- One of two supports that hold a plate table above the deck of a pipetting machine.
- Below: a foot plate 2.66 thick. Above: a table 6.35 thick. They are 41 mm apart, face to face.
- Each has two holes for M3 countersunk screws over every support, 46 apart. The screws reach 9.3 into the support from below and 9.7 from above.
- Load: a filled plate and its carrier, under 10 N, plus a hand's push when a plate is set down.
- Spills under the table must be visible from the sides, through the support.
- Indoors, with water-based splashes. 480 a year.

Spills have to be seen through the support, so it is clear acrylic, which water-based splashes don't harm. A plain rectangle, 60 x 41 and 8 thick, is cut by laser; 480 a year need no mould.

The height of 41 is given. The length of 60 leaves 7 from each screw's axis to the end. The screws enter the edges, so the thickness has to hold a thread: an M3 in the middle of 8 leaves 2.5 of acrylic on either side.

Threads are 10.5 deep, a little more than either screw reaches, so a screw can't press on the bottom and split the sheet.

The load hardly matters. Ten newtons on 60 x 8 is 0.02 MPa.

The model, in build123d:

```python
"""Nest riser, lying flat: its height runs along y, from the foot plate at y = 0 up to the table, and its thickness along z."""

from collections import defaultdict, namedtuple
from build123d import *

RISER_T, RISER_L, RISER_H, RISER_SCREWS = 8, 60, 41, (82, 46)  # clear risers
PITCH = {2.5: 0.45, 3: 0.5, 4: 0.7, 5: 0.8, 6: 1}
CLEARANCE = {2.5: 2.9, 3: 3.4, 4: 4.5, 5: 5.5, 6: 6.6}
SUNK_HEAD, RECESS = 2.24, 1  # head of an ISO 10642 screw, in diameters; how far a recessed one lies below the face
LEAD_IN = 0.3
Y = Vector(0, 1, 0)
UP = (Align.CENTER, Align.CENTER, Align.MIN)
SIDES = (-1, 1)
Bore = namedtuple("Bore", "kind size at along depth blind")


def bores(kind, size, points, along, depth, blind=False):
    """Holes of one kind: "plain", "drilled" and "reamed" by diameter; "clear", "sunk", "recessed" and "tapped" by their screw."""
    return [Bore(kind, size, Vector(p), along, depth, blind) for p in points]


def drill_size(bore):
    return {"plain": bore.size, "drilled": bore.size, "reamed": round(bore.size - 0.2, 1), "tapped": bore.size - PITCH.get(bore.size, 0)}.get(bore.kind) or CLEARANCE[bore.size]


def drill_depth(bore):
    return bore.depth + bore.blind * {"tapped": 2 * PITCH.get(bore.size, 0), "reamed": 0.5}.get(bore.kind, 0)


def mouth_size(bore):
    return {"sunk": SUNK_HEAD * bore.size, "recessed": SUNK_HEAD * bore.size + 2 * RECESS, "reamed": round(bore.size + 2 * LEAD_IN, 1)}.get(bore.kind)


def drill(table):
    """Cuts a table of holes into the piece that is being built."""
    alike = defaultdict(list)
    for bore in table:
        alike[bore.kind, bore.size, bore.depth, bore.blind].append(bore)
    for group in alike.values():
        bore = group[0]
        with Locations(*[Plane(b.at, z_dir=b.along) for b in group]):
            Cylinder(drill_size(bore) / 2, drill_depth(bore), align=UP, mode=Mode.SUBTRACT)
            if bore.kind in ("tapped", "reamed"):
                Cylinder(bore.size / 2, bore.depth, align=UP, mode=Mode.SUBTRACT)
            if mouth := mouth_size(bore):
                Cone(mouth / 2, 1, mouth / 2 - 1, align=UP, mode=Mode.SUBTRACT)


RISER_HOLES = [b for y, along in ((0, Y), (RISER_H, -Y)) for b in bores("tapped", 3, [(s * RISER_SCREWS[1] / 2, y, RISER_T / 2) for s in SIDES], along, 10.5, True)]

with BuildPart() as riser:
    Box(RISER_L, RISER_H, RISER_T, align=(Align.CENTER, Align.MIN, Align.MIN))
    drill(RISER_HOLES)

result = riser.part
```
